A spring-loaded index plunger locks our drone's battery to its rail. What holds the plunger to the battery is yours to design.

Take the battery's rear face as y = 0 and the rail's top as z = 0, both on the rail's centre line, x = 0.
- Plunger: thread M10 × 1, 17 mm long under a 13 mm hexagon. Its 5 mm pin comes out 5 mm further. It stands upright at y = 15, and the pin must enter the rail's hole by 4.5 mm.
- Battery face: two M4 screws come out of it at x = ±7.5, z = 12.5, and reach 7.5 mm past it.

If the aircraft is carried nose up, the whole pack hangs on the pin: 60 N along y. Mist and rinsing. 500 a year.

I need one upright thread and two level ones in a small solid, so a piece of 25 × 10 mm flat bar, sawn 24 mm long, is enough. 6061 holds the threads well and is anodised against the mist.

The plunger's shank is 17 mm and must stop 0.5 mm above the rail for the pin to enter by 4.5. So the block's top is at z = 17.5 and its underside at 7.5. The M10 × 1 thread goes right through and gets ten turns.

The M4 holes lie at mid-height, with 3 mm of metal above and below. They are threaded for 9 mm, past the screws' ends.

The pin's load acts about 10 mm below the lower edge. Prying there, 60 N makes 0.6 N m, and the screws 5 mm above that edge see about 60 N each, which is little for M4.

CAD program (CadQuery, mm):

```python
"""Lock block. Measured from the battery's middle: the brief's datum lies at x = 50, y = 128, z = -61.5, with the axes the same way round."""

import cadquery as cq

COARSE = {3: 0.5, 4: 0.7, 5: 0.8, 6: 1.0, 8: 1.25}


def tap_drill(d):
    return round(d - COARSE[d] + 0.001, 1)


RAIL_X = 50
BATTERY_L = 128
BATTERY_H = 61.5
LOCK_Y = 143
LOCK_SHANK = 17
LOCK_BLOCK, LOCK_BLOCK_TOP = (25, 24, 10), LOCK_SHANK + 0.5 - BATTERY_H
LOCK_SCREWS = [(RAIL_X + x, LOCK_BLOCK_TOP - LOCK_BLOCK[2] / 2) for x in (-7.5, 7.5)]

wide, long, high = LOCK_BLOCK
block = (
    cq.Workplane("XY", origin=(RAIL_X, BATTERY_L, LOCK_BLOCK_TOP - high))
    .box(wide, long, high, centered=(True, False, False))
    .faces(">Z")
    .workplane(origin=(RAIL_X, LOCK_Y, LOCK_BLOCK_TOP))
    .hole(10)
)

# M4 screws in the front face, drilled on 2 past the thread
block = (
    block.copyWorkplane(cq.Workplane("XZ", origin=(0, BATTERY_L, 0)))
    .pushPoints(LOCK_SCREWS)
    .circle(4 / 2)
    .cutBlind(-9)
    .pushPoints(LOCK_SCREWS)
    .circle(tap_drill(4) / 2)
    .cutBlind(-(9 + 2))
)

result = block
```
